A quadcopter of 119 g stands on four of these, with a camera slung between them. In a normal landing one foot may take 7.1 N, straight up.

Distances run from the craft's centre along the diagonal, heights from the floor. The body has a socket whose ceiling is at 63.6 mm; its mouth follows the body's underside, at most 5.5 mm lower. At the ceiling it reaches from 36.9 to 52.9 mm and is 9.7 mm wide, flat on the inner side and rounded on the outer. A boss above the ceiling takes a 1.5 mm tapping screw at 42 mm, driven from below.

Place the foot at about 84 mm for a steady stance; it must not sink into short grass. Owners replace broken ones with a small screwdriver, so the screw has to stay within reach. 800,000 a year, and every gram counts.

Low weight and a reachable screw suggest a hollow leg, open on its inner side. The mould's core then pulls straight out sideways, and the screwdriver reaches the top plate through the same opening. One slide forms the top face and the screw's hole. ABS is stiff enough with a 1 mm wall and is injection moulded.

The leg runs from the socket outward to the foot. It is deepest at the top, where the lever is long, and slims toward the ankle. At 34 mm height the load at the foot's outer edge acts 22 mm away: 7.1 × 22 = 156 N mm. The U section has a modulus of about 17 mm³, so the stress is near 9 MPa, well within ABS. A hard fall with a sideways twist can still break it, because an open section resists twisting poorly.

The foot spreads to 11 x 9 mm for grass. The top plate is 1.3 mm thick under the screw's head.

The model, in CadQuery:

```python
"""Leg."""

import math
import cadquery as cq

WALL = 1.0
CLEAR = 1.7
LEG = [(-0.5, 79.7, 89, 5.55), (0, 79.7, 88.9, 5.5), (1.2, 79.6, 88.5, 5.3), (2.6, 79.3, 86.5, 3.9), (4.6, 78.5, 85.1, 3.1), (10, 76.5, 82.9, 3), (22, 71.2, 77.8, 3.1), (34, 63.6, 71.7, 3.4),
       (43, 55.6, 66, 3.8), (49, 47.6, 62, 4.2), (54, 40.2, 58.4, 4.5), (58, 37.5, 55.2, 4.6), (63.6, 37, 52.4, 4.6)]
FLUTE = [(7.6, 42), (14, 44), (34, 44), (46, 44), (51, 38), (55.5, 16)]  # height, and angle round the nose, of the groove on each side
FLUTE_W, FLUTE_DEPTH, LEG_NOSE = 1.7, 0.3, 0.84  # LEG_NOSE: the nose's radius as a share of the half-width
LEG_TOP, LEG_PLATE, LEG_SCREW_X = LEG[-1][0], 1.3, 42


def tan(degrees):
    return math.tan(math.radians(degrees))


def eased(rows, x):
    """The other columns at x, on smooth curves through the rows that never overshoot them."""
    k = min(max(sum(r[0] <= x for r in rows) - 1, 0), len(rows) - 2)
    step = rows[k + 1][0] - rows[k][0]
    t, out = (x - rows[k][0]) / step, []
    for c in range(1, len(rows[0])):
        rates = [(b[c] - a[c]) / (b[0] - a[0]) for a, b in zip(rows, rows[1:])]
        slopes = [rates[0], *(2 * p * q / (p + q) if p * q > 0 else 0 for p, q in zip(rates, rates[1:])), rates[-1]]
        out.append((1 + 2 * t) * (1 - t) ** 2 * rows[k][c] + t * (1 - t) ** 2 * step * slopes[k] + t * t * (3 - 2 * t) * rows[k + 1][c] + t * t * (t - 1) * step * slopes[k + 1])
    return out


def prism(corners):
    """A polygon drawn on the XZ plane, extruded 10 to each side."""
    return cq.Workplane("XZ").polyline(corners).close().extrude(10, both=True)


def around(x, radius, angle, z):
    """The point at an angle round the upright axis through (x, 0)."""
    a = math.radians(angle)
    return cq.Vector(x + radius * math.cos(a), radius * math.sin(a), z)


def leg_section(z, inner, nose, half, inset=0.0):
    """A leg's outline at one height: a round nose, and flanks that open toward the flat inner side."""
    tip, width = half * LEG_NOSE - inset, half - inset
    centre = nose - inset * 1.4 - tip
    back = [cq.Vector(inner - inset, i * width, z) for i in (1, -1)]
    arc = [around(centre, tip, a, z) for a in range(84, -85, -28)]
    ways = [w.normalized() * (arc[1] - arc[0]).Length for w in (arc[0] - back[0], back[1] - arc[-1])]
    return cq.Wire.assembleEdges([
        cq.Edge.makeLine(back[0], arc[0]),
        cq.Edge.makeSpline(arc, tangents=ways, parameters=list(range(len(arc))), scale=False),
        cq.Edge.makeLine(arc[-1], back[1]),
        cq.Edge.makeLine(back[1], back[0]),
    ])


def rod(rows, up):
    """A smooth rod through rows of (place, width, depth); its oval sections stand square to the path."""
    sections = []
    for k, (at, width, depth) in enumerate(rows):
        way = (rows[min(k + 1, len(rows) - 1)][0] - rows[max(k - 1, 0)][0]).normalized()
        side = up.cross(way).normalized()
        ring = [at + side * (width / 2 * math.sin(a)) - way.cross(side) * (depth / 2 * math.cos(a)) for a in (math.pi * j / 4 for j in range(8))]
        sections.append(cq.Wire.assembleEdges([cq.Edge.makeSpline(ring, periodic=True, parameters=list(range(9)))]))
    return cq.Workplane(obj=cq.Solid.makeLoft(sections))


LEG_LEVELS = (-0.5, 0, 0.6, 1.2, 1.9, 2.7, 3.6, 4.8, 6.4, 8.5, 11, 14, 18, 22, 26, 30, 34, 38, 42, 45.5, 48.5, 51.5, 54, 56.5, 59, 61.3, LEG_TOP)


def leg_body(inset):
    """The leg, or with an inset the hollow in its inner side, whose floor and ceiling are drafted."""
    if not inset:
        return cq.Workplane(obj=cq.Solid.makeLoft([leg_section(z, *eased(LEG, z)) for z in LEG_LEVELS]))
    hollow = cq.Solid.makeLoft([leg_section(z, *eased(LEG, z + (z < 4) * inset * (4 - z) / 3), inset) for z in LEG_LEVELS])
    floor, ceiling = inset * 1.2, LEG_TOP - inset * LEG_PLATE
    return cq.Workplane(obj=hollow).intersect(prism([
        (LEG[0][1] - 60, floor - 60 * tan(0.7)),
        (LEG[0][1] + 20, floor + 20 * tan(0.7)),
        (LEG_SCREW_X + 60, ceiling - 60 * tan(0.7)),
        (LEG_SCREW_X - 20, ceiling + 20 * tan(0.7)),
    ]))


def flute():
    """The groove that runs down one side of a leg's nose, round a half circle and up the other."""
    (low, turn), rows = FLUTE[0], []
    bend = [(low - 2.2 * math.cos(math.radians(a)), turn * math.sin(math.radians(a))) for a in (0, 30, 60, 90)]
    for z, angle in [*bend, *((z, eased(FLUTE, z)[0]) for z in (8.8, 10.5, 13, *range(17, 50, 4), 52, 54, FLUTE[-1][0]))]:
        _, nose, half = eased(LEG, z)
        tip = half * LEG_NOSE
        rows.append((around(nose - tip, tip + FLUTE_W / 2 - FLUTE_DEPTH, angle, z), FLUTE_W, FLUTE_W))
    return rod([(cq.Vector(p.x, -p.y, p.z), w, d) for p, w, d in rows[:0:-1]] + rows, cq.Vector(-1, 0, 0))


leg = leg_body(0).cut(leg_body(WALL)).cut(flute())

# the sole's draft
leg = leg.cut(prism([
    (LEG[0][1] - 60, -60 * tan(0.7)),
    (LEG[0][1] + 20, 20 * tan(0.7)),
    (LEG[0][1] + 20, -5),
    (LEG[0][1] - 60, -5),
]))

screw_hole = cq.Workplane("XY", origin=(LEG_SCREW_X, 0, LEG_TOP)).circle(CLEAR / 2).extrude(-(LEG_PLATE + 0.5))
leg = leg.cut(screw_hole)

result = leg
```
